Peristaltic pump rotor, 480 a year, eight to each dispenser. It sits straight on a stepper's 5 mm shaft, whose flat is 2 mm from the axis. The rotor's mid-plane is 16.7 from the motor's face; the shaft ends at 24 and the flat covers its last 15.

Four acetal rollers, 7 across, 7.6 long, turn on 3 x 14 mm steel pins. They press a silicone tube, 3 mm outside and 1 mm in the bore, against a bed of 14.5 mm radius, nominally down to 1.3 mm. The tube must not wander off them. From the mid-plane there is 7.7 mm free towards the motor and 9.8 outward, but only 8.3 under the pump cap's rim, which reaches in to 12.9 mm from the axis. On the side away from the bed, the boss for the cap's screw comes within 13.8 mm of the axis. It runs at 300 rpm either way with 0.21 N m, 0.42 at most, and must come off for service.

The bed and the squeeze fix the pins' circle: 14.5 − 1.3 − 3.5 = 9.7 mm from the axis. The rest is a spool turned from 6061 bar in one setting, so bore and cheeks run true, then drilled for pins and set screw.

Two cheeks, 3 thick, hold each pin at both ends. They are 27 across, so they stand 0.3 mm above the rollers and keep the tube between them, with 1 mm left to the bed and 0.3 to the cap screw's boss. The groove is 8 wide and gives the rollers 0.2 mm of end play a side. The pin holes are reamed 0.02 under size for a press fit.

The hub is 11.8 across, 0.3 mm clear of the rollers. An M3 set screw goes through it onto the shaft's flat, midway between two rollers, where a key can reach it. At 14 long the rotor ends 0.3 mm short of the shaft's end, and its whole length lies over the flat.

The part in CadQuery (millimetres):

```python
"""Rotor."""

import cadquery as cq

PRESS = 0.02
BED_R = 14.5
TUBE_SQUEEZED = 1.3  # between roller and bed; with draft and play the tube's two walls are squeezed by a quarter, which shuts its small bore
ROLLER_D, ROLLERS, ROLLER_PIN, ROTOR_D, ROTOR_L, ROTOR_CHEEK = 7, 4, 3, 27, 14, 3  # the cheeks stand above the rollers and keep the tube on them
ROLLER_ORBIT = BED_R - TUBE_SQUEEZED - ROLLER_D / 2
ROTOR_HUB = 2 * ROLLER_ORBIT - ROLLER_D - 0.6
MOTOR_SHAFT = 5
ROTOR_BORE = MOTOR_SHAFT + 0.02

end, cheek, hub, r = ROTOR_L / 2, ROTOR_L / 2 - ROTOR_CHEEK, ROTOR_HUB / 2, ROTOR_D / 2
half = [(ROTOR_BORE / 2, end), (r - 0.3, end), (r, end - 0.3), (r, cheek), (hub, cheek)]

rotor = (
    cq.Workplane("XZ")
    .polyline(half + [(u, -z) for u, z in half[::-1]])
    .close()
    .revolve(360, (0, 0, 0), (0, 1, 0))
)
pins = (
    cq.Workplane("XY", origin=(0, 0, -end))
    .polarArray(ROLLER_ORBIT, 45, 360, ROLLERS)
    .circle((ROLLER_PIN - PRESS) / 2)
    .extrude(ROTOR_L)
)
screw = cq.Workplane("XZ").circle(3 / 2).extrude(-r)

result = rotor.cut(pins).cut(screw)
```
